- Job: close the opening under a small drone's nose and carry its downward-looking sensors.
- Datum: x from the aircraft's middle, y aft from the middle of its rotors, z up from the floor; mm.
- Hull opening: x ±17.7, y −59 to −42.2, corners of radius 2.2, plus a round lobe of radius 2.7 at each front screw.
- Hull seat at z = 4.2, with holes for 1.6 thread-forming screws at (±13.9, −59.2) and (±15, −44.8). Heads are 3 across and 1.3 high.
- Belly surface: flat at z = 1.3, curving up at radius 62 forward of y = −53. Nothing may stand below it.
- Sensor board: underside at z = 6, holes at (±12.8, −51.7) for the same screws. Flow sensor at (0, −54), ranger at (0, −45.6), lamp at (7, −53).
- The flow sensor needs a clear pane, 7.6 square and 0.8 thick. Lamp light must not reach the sensors inside.
- Load: the board, a few grams. Dry rooms; 300 a year.

Posts, a collar and a curved outer face in one small piece suit powder printing in PA12, show face down.

- **Plate:** its top is at z = 2.8, which makes it 1.5 thick over the flat belly. The outer face follows the hull's curve, and the edge has 0.2 of play all round.
- **Hull screws:** four bosses reach the seat at z = 4.2. The heads bear on 1.2 of nylon in 3.4 recesses, so the rear pair stays above the belly surface and the front pair ends level with it.
- **Board:** two 4 mm posts rise to z = 6, with 1.25 pilot holes that end 0.9 above the outer face.
- **Windows:** a 5.2 hole for the flow sensor, a 6.2 x 3 slot for the ranger and a 3.6 hole for the lamp. The pane is glued from inside on a ledge at z = 2.2.
- **Stray light:** a collar with a 0.8 wall surrounds the lamp's hole and ends 0.5 below the board.

The model, in CadQuery:

```python
"""Belly cover. Carries the downward sensors, between the camera slot and the battery."""

from math import cos, radians, sin
import cadquery as cq

TOP_Z = 45
BELLY_Z, BELLY_HALF = 1.3, 19.5
CHIN_Y, CHIN_R, CHIN_ANGLE = -53, 62, 22
LEAD_IN = 0.3
GLUE = 0.2
HATCH_HALF, HATCH_Y, HATCH_Z, HATCH_SEAT = 17.5, (-58.8, -42.4), 2.8, 4.2
HATCH_SCREWS = [(13.9, -59.2), (15, -44.8)]
FLOW, RANGER, FLOOR_LAMP = (0, -54), (0, -45.6), (7, -53)
PANE, PANE_R, PANE_Z = (7.6, 7.6, 0.8), 1.5, 2.2  # over the flow sensor
FLOW_D, RANGER_SLOT, FLOOR_LAMP_D, SHADE = 5.2, (6.2, 3), 3.6, (5.2, 5.5)  # SHADE: a collar that keeps the lamp's light from the sensors
SENSOR = (10.8, -58, -43, 6, 0.8)
SENSOR_SCREWS = [(12.8, -51.7)]
PILOT = 1.25
SMALL_CLEAR = 1.8
SMALL_HEAD = 3.4
HATCH_GRIP = 1.2


def chin_point(angle):
    """A point of the chin in (y, z), so many degrees on from the flat belly."""
    a = radians(angle)
    return CHIN_Y - CHIN_R * sin(a), BELLY_Z + CHIN_R * (1 - cos(a))


def hull_form():
    """The hull over the width of its flat belly, back from the end of the long chin."""
    end = chin_point(CHIN_ANGLE)
    return (
        cq.Workplane("YZ")
        .moveTo(0, BELLY_Z)
        .lineTo(CHIN_Y, BELLY_Z)
        .threePointArc(chin_point(CHIN_ANGLE / 2), end)
        .lineTo(end[0], TOP_Z)
        .lineTo(0, TOP_Z)
        .close()
        .extrude(BELLY_HALF, both=True)
    )


def both(points):
    """The places on the left, and their mirror images on the right."""
    return [(s * x, y) for x, y in points for s in (1, -1)]


def post(places, d, z):
    """Upright cylinders between two heights: bosses, or the holes in them."""
    return (
        cq.Workplane("XY", origin=(0, 0, z[0]))
        .pushPoints(places)
        .circle(d / 2)
        .extrude(z[1] - z[0])
    )


cover = (
    cq.Workplane("XY", origin=(0, sum(HATCH_Y) / 2, 0))
    .rect(2 * HATCH_HALF, HATCH_Y[1] - HATCH_Y[0])
    .extrude(HATCH_Z)
    .edges("|Z")
    .fillet(2)
    .union(post(both(HATCH_SCREWS[:1]), 2 * 2.5, (0, HATCH_Z)))
    .union(post(both(HATCH_SCREWS), 4.9, (HATCH_Z - 0.5, HATCH_SEAT)))
    .union(post(both(SENSOR_SCREWS), 4, (HATCH_Z - 0.5, SENSOR[3])))
    .union(post([FLOOR_LAMP], SHADE[0], (HATCH_Z - 0.5, SHADE[1])))
    .intersect(hull_form())
)

cover = (
    cover
    .cut(post(both(HATCH_SCREWS), SMALL_HEAD, (0, HATCH_SEAT - HATCH_GRIP)))
    .cut(post(both(HATCH_SCREWS), SMALL_CLEAR, (0, HATCH_SEAT)))
    .copyWorkplane(cq.Workplane("XY", origin=(0, 0, SENSOR[3])))
    .pushPoints(both(SENSOR_SCREWS))
    .cskHole(PILOT, PILOT + 2 * LEAD_IN, 90, depth=3.8)
    .cut(post([FLOW], FLOW_D, (0, SHADE[1])))
    .cut(post([FLOOR_LAMP], FLOOR_LAMP_D, (0, SHADE[1])))
    .cut(cq.Workplane("XY").center(*RANGER).slot2D(*RANGER_SLOT).extrude(SHADE[1]))
)

# the window's seat
pane_seat = (
    cq.Workplane("XY", origin=(*FLOW, PANE_Z))
    .rect(PANE[0] + 2 * GLUE, PANE[1] + 2 * GLUE)
    .extrude(PANE[2])
    .edges("|Z")
    .fillet(PANE_R + GLUE)
)

result = cover.cut(pane_seat)
```
